A flat bar under the roof of a charger's box stops the open door at 110°. This part carries the bar's pivot.
- Datum: the pivot's axis, and the level seat against which its bush bears from below.
- The door frame's rear face is 17 mm ahead of the axis. The roof's inner face is 17.5 mm above the seat, and the top edge of the door opening 0.5 mm below it. The part must stay out of the opening.
- The pivot is an M5 screw, put in from below, through a bush with an 11 mm flange. The bar turns 3 to 6 mm under the seat.
- Load: 30 N at the door's edge, 532 mm from its hinges, meets the bar at a lever of 91 mm. That makes 175 N, horizontal.
- 2,000 a year, for -40 to +60 °C.

The space is an 18 mm strip between opening and roof, so an angle fits best: one leg up the back of the door frame, the other a shelf for the pivot. The upright reaches the roof and can be welded to both frame and roof. At 60 mm wide it gives the welds length against a sideways pull.

It is laser-cut and folded from 3 mm S235. The bar pulls 6 mm below the shelf's middle; at the hole, where 53.6 mm of width is left, that gives 175 x 6 / (53.6 x 3² / 6) = 13 MPa. The large margin is for a door that is thrown open, which hits the stop much harder than a hand.

The shelf's 6.4 mm hole takes a pressed-in M5 nut on its upper side. Only 14.5 mm remain between shelf and roof, an awkward place to hold a loose nut.

CAD program (CadQuery, mm):

```python
"""Stay bracket."""

import cadquery as cq

SHEET = 1.5
BOX_H = 644
BODY_Y = 23  # front edge of the body
ROOF_Z = BOX_H / 2 - SHEET
FRAME_T = 3  # front frame, stay bracket and lock plates, which carry the door
LIP_H = 608
STAY_AT = (-112, 43, LIP_H / 2 - 1)
CLINCH = {3: (4.2, 6.3, 1.5), 4: (5.4, 7.9, 2), 5: (6.4, 8.7, 2), 6: (8.7, 11, 4)}  # hole, body, height

wall, top = BODY_Y + FRAME_T - STAY_AT[1], ROOF_Z - STAY_AT[2]
bend = 2 * FRAME_T  # outside radius; the inside radius is one thickness

bracket = (
    cq.Workplane("YZ")
    .moveTo(wall, top)
    .lineTo(wall, bend)
    .tangentArcPoint((wall + bend, 0), relative=False)
    .lineTo(10, 0)
    .lineTo(10, FRAME_T)
    .lineTo(wall + bend, FRAME_T)
    .tangentArcPoint((wall + FRAME_T, bend), relative=False)
    .lineTo(wall + FRAME_T, top)
    .close()
    .extrude(30, both=True)
    .cut(cq.Workplane("XY").circle(CLINCH[5][0] / 2).extrude(FRAME_T))
)

result = bracket
```
